- Ends the travel of a micro servo's output at 90° each way by landing on fixed plastic lugs.
- Sits in a brass gear, in a 1.0 mm hole, 3.1 mm deep and open below, 3.1 mm from the gear's axis. Another gear turns 1.6 mm below the hole, and nothing may stand out there.
- Heights from the gear's top face: the lugs start at 0.2 mm, and a fixed boss overhead leaves 1.7 mm.
- Each lug is hollowed to a radius of 0.8 mm, and reaches inward to 2.55 mm from the axis.
- The motor can stall against a lug with 0.28 N·m at the gear. The plastic should see no more than about 60 MPa.
- Must stay in place without glue. 50,000 a year.

At stall the pin takes 0.28 N·m / 3.1 mm = 90 N. A bare 1 mm pin would dig into the plastic, so it has a head of 1.6 mm that fills the lug's hollow. The head is 1.5 mm high, which leaves 0.2 mm under the boss. It touches the lug over about 1.3 × 1.2 mm, or 1.6 mm², and presses with 56 MPa.

That load acts about 0.8 mm above the gear: 90 × 0.8 over the shank's 0.107 mm³ is some 670 MPa of bending. Hence hardened 420 stainless.

A head on a short shank is a cold-heading job, in two blows. The shank is 1.03 mm and knurled, so it grips in the 1.0 mm hole; the head's underside sets the depth. At 2.8 mm long it ends 0.3 mm inside the gear's lower face. Its tip is chamfered to start in the hole.

The part in CadQuery (millimetres):

```python
"""Stop pin."""

import cadquery as cq

BREAK = 0.1
PIN_CHAMFER = 0.15
STOP_D = 1.03
STOP_L = 2.8
STOP_HEAD_D = 1.6
STOP_HEAD_H = 1.5


def stop_pin_section():
    """The head bears on z = 0."""
    r, head, c = STOP_D / 2, STOP_HEAD_D / 2, PIN_CHAMFER
    shank = [(0, -STOP_L), (r - c, -STOP_L), (r, c - STOP_L), (r, 0)]
    return [*shank, (head, 0), (head, STOP_HEAD_H - BREAK), (head - BREAK, STOP_HEAD_H), (0, STOP_HEAD_H)]


result = cq.Workplane("XZ").polyline(stop_pin_section()).close().revolve(360, (0, 0), (0, 1))
```
